Totes reach the end of a roller conveyor, stop, and are carried sideways to a second lane. One guide ends both lanes and leads the totes across.

Measure from the end frame's outer edge inward, from the frame's top upward, and from the conveyor's middle sideways.

- Totes must stop with their front 130 mm in. They rest 5 mm up, or 10 mm while they are carried across.
- The lanes' outer edges are 1,200 mm either side of the middle.
- The last roller, 50 mm in diameter, lies 110 mm in, and its top is 5 mm up. It must turn freely.
- The frame is 40 mm wide, with M6 threads 20 mm in, at 250, 700 and 1,100 mm either side.
- A gate's foot, 28 x 68 mm, stands on the frame 540 mm to one side, centred 20 mm in.
- A tote weighs up to 50 kg and arrives at 0.5 m/s.
- Forty are needed a year.

The stopping line lies beyond the last roller's axis, as seen from the frame, so the guide has to bridge that roller. A hat-shaped bend does it: a foot on the frame, a riser, a flat top 50 mm up, and a face that hangs down at the stopping line. It is 3 mm 5052 aluminium, laser-cut, bent and anodised, which gives a sliding tote a clean face without paint to wear off.

The face ends 12 mm above the frame. That clears the roller by 11 mm and still starts 2 mm above the underside of a raised tote. It is 41 mm high and 2,400 mm long, so one straight face serves both lanes and the way between them.

The six screw holes are 7 mm, since a long row has to meet threads drilled in another piece. A notch 76 mm long lets the gate's foot stand on the frame itself. The edges are broken by 0.3 mm.

CAD program (build123d, mm):

```python
"""Corner guide. Ends both lanes, and guides a tote across.

x runs outward, and the end frame's outer edge lies at x = 3530; y = 0 is the conveyor's middle, and z = 0 the frame's top.
"""

from build123d import *

def grid(us, vs):
    return [(u, v) for u in us for v in vs]


def both(size, middle=0):
    return (middle - size, middle + size)


TOTE_L = 600
STROKE = 455
REACH = 2 * (STROKE - 10)  # from the conveyor's middle to a lane's middle
RUN_X = (100, 3530)
CROSS_X = 2865
FRAME_W = 40
CROSS_MID = (CROSS_X + FRAME_W / 2, RUN_X[1] - FRAME_W / 2)
LANE_Y, LANE_W = REACH, TOTE_L + 20  # a lane's middle, and its width
GUIDE_FACE, GUIDE_BOLTS = 3400, (*both(250), *both(700), *both(1100))  # where a tote's front stops, and the screws' places along the frame
GATE_Y = -540
GATE_BOLT = 25
CUT = Mode.SUBTRACT
COARSE = {6: 7, 8: 10}  # ISO 273, coarse, for long rows of screws
EDGE_BREAK = 0.3  # brushed onto cut edges that a hand meets


def pad(sketch, axis, a, b, mode=Mode.ADD):
    """Extrudes a sketch along an axis from a to b."""
    plane = {"x": Plane.YZ.offset(min(a, b)), "y": Plane.XZ.offset(-max(a, b)), "z": Plane.XY.offset(min(a, b))}[axis]
    extrude([plane.from_local_coords(face) for face in sketch.faces()], abs(b - a), dir=plane.z_dir, mode=mode)


def outline(corners):
    """A sketch from its corners; a third number rounds that corner."""
    with BuildSketch() as sketch:
        with BuildLine():
            Polyline(*[c[:2] for c in corners], close=True)
        make_face()
        for u, v, radius in [c for c in corners if len(c) == 3]:
            fillet(sketch.vertices().sort_by_distance((u, v, 0))[0], radius)
    return sketch.sketch


def discs(diameter, points=((0, 0),)):
    with BuildSketch() as sketch:
        with Locations(*points):
            Circle(diameter / 2)
    return sketch.sketch


def folded(path, t, radius=None):
    """The section of a bent sheet: path is one face, and the metal lies to its left. The inside radius is t if not given."""
    radius = radius or t
    ways = [(Vector(*b) - Vector(*a)).normalized() for a, b in zip(path, path[1:])]
    near, far = [], []
    for corner, before, after in zip(path, [ways[0], *ways], [*ways, ways[-1]]):
        mitre = (before + after) * (t / (1 + before.dot(after)))
        other, turn = (corner[0] - mitre.Y, corner[1] + mitre.X), before.cross(after).Z
        near.append((*corner, radius + t * (turn > 0)) if abs(turn) > 1e-6 else corner)
        far.append((*other, radius + t * (turn < 0)) if abs(turn) > 1e-6 else other)
    return outline(near + far[::-1])


def block(xs, ys, zs, mode=Mode.ADD):
    with Locations((min(xs), min(ys), min(zs))):
        Box(max(xs) - min(xs), max(ys) - min(ys), max(zs) - min(zs), align=Align.MIN, mode=mode)


def holes(diameter, axis, a, b, points=((0, 0),)):
    pad(discs(diameter, points), axis, a, b, CUT)


def break_edges(sheet, t, size, shortest=0):
    """Chamfers the cut edges of a sheet of thickness t on both sides, but for screw holes and edges under the shortest length. With size 0 it stays as the laser leaves it."""
    def is_cut(face):
        return face.area < t * sum(e.length for e in face.edges()) and any(abs(e.length - t) < 0.01 for e in face.edges())

    cut, sides = ([e for f in sheet.faces() if is_cut(f) == kind for e in f.edges()] for kind in (True, False))
    if size:
        chamfer([e for e in cut if e in sides and e.length > shortest and not (e.is_closed and e.radius < 10)], size)


broken = EDGE_BREAK

t, frame, half = 3, RUN_X[1] - FRAME_W, LANE_Y + LANE_W / 2
with BuildPart() as p:
    pad(folded([(GUIDE_FACE + t, 12), (GUIDE_FACE + t, 50), (frame - 10, 50), (frame - 10, 0), (RUN_X[1] - 2, 0)], t), "y", -half, half)
    block((frame + 4, RUN_X[1]), both(GATE_BOLT + 13, GATE_Y), (0, t), CUT)
    holes(COARSE[6], "z", 0, t, grid(CROSS_MID[1:], GUIDE_BOLTS))
    break_edges(p, t, broken)

result = p.part
```
